- Upright cross wall between a warehouse vehicle's equipment bay and its front lift. Heights are from the floor, y from the middle line.
- Stands on a 6 mm floor plate, top at 31, with notches 40.25 wide at y = ±200.
- A 40 mm square tube lies on top, underside at 292. Side skins' inner faces: y = ±343.
- On the front face are welded a platform (heights 128 to 136), two gussets at y = ±112 and two cheeks at y = ±337, all below the platform.
- Leads up to 8 mm thick pass at y = -95, 0 and 95, height 198, in rubber grommets for 32 mm holes.
- A sensor arm is held from the front by M6 screws at y = ±50, height 102.
- The platform brings in a bending moment of up to 440 N m.
- Every kilogram counts against the vehicle's mass limit.
- Needed: 200 a year.

A flat plate does this job: the neighbours are all welded square to it, and their edges spread the 440 N m over the height between floor and platform. I use 6 mm S235, laser-cut to 686 × 261 mm.

Two tenons, 40 wide and 5 deep, drop into the floor plate's notches. They stop short of its underside, so nothing sticks out below.

Three 32 mm holes take the grommets. The two holes for the sensor arm are tapped M6, so the screws go in from the front and nobody has to hold a nut in the bay.

Two windows, 160 × 100 mm with 20 mm corners, take out 1.5 kg. They start 29 mm above the platform's top face, so they stay out of the region that carries the moment.

The part in CadQuery (millimetres):

```python
"""Front bulkhead, drawn lying flat: x is the brief's y, y is the height from the floor, and z runs forward, away from the bay, from the face on the bay's side."""

import cadquery as cq

BODY_Y = 345
SKIRT, DECK_Z = 25, 335  # lower edge and top above the floor
SKIN = 2
DECK_T = 3
INNER_Y, FRAME_TOP = BODY_Y - SKIN, DECK_Z - DECK_T
PLATE = 6
TUBE = 40
FLOOR_TOP, RAIL_Z = SKIRT + PLATE, FRAME_TOP - TUBE
TENON_L = 40
TENON_H = 5
BULKHEAD_TENON_Y = 200
BULKHEAD_WINDOW, BULKHEAD_WINDOW_PITCH, BULKHEAD_WINDOW_Z = (160, 100, 20), 440, 215  # windows are width, height and corner radius
GROMMET_D, GROMMET_Y, GROMMET_Z = 32, 95, 198
ARM_SCREWS = [(-50, 102), (50, 102)]


def pair(centre, apart):
    return [(centre[0] + s * apart / 2, centre[1]) for s in (-1, 1)]


def window(w, h, r, *points):
    corners = cq.Sketch().push(points).rect(w, h).reset().vertices().fillet(r)
    return cq.Workplane("XY").placeSketch(corners).extrude(PLATE)


plate = (
    cq.Workplane("XY")
    .pushPoints([(0, (FLOOR_TOP + RAIL_Z) / 2)])
    .rect(2 * INNER_Y, RAIL_Z - FLOOR_TOP)
    .extrude(PLATE)
    .pushPoints(pair((0, FLOOR_TOP), 2 * BULKHEAD_TENON_Y))
    .rect(TENON_L, 2 * TENON_H)
    .extrude(PLATE)
    .pushPoints([(s * GROMMET_Y, GROMMET_Z) for s in (-1, 0, 1)])
    .circle(GROMMET_D / 2)
    .cutBlind(PLATE)
    .pushPoints(ARM_SCREWS)
    .circle(6 / 2)
    .cutBlind(PLATE)
    .cut(window(*BULKHEAD_WINDOW, *pair((0, BULKHEAD_WINDOW_Z), BULKHEAD_WINDOW_PITCH)))
)

result = plate
```
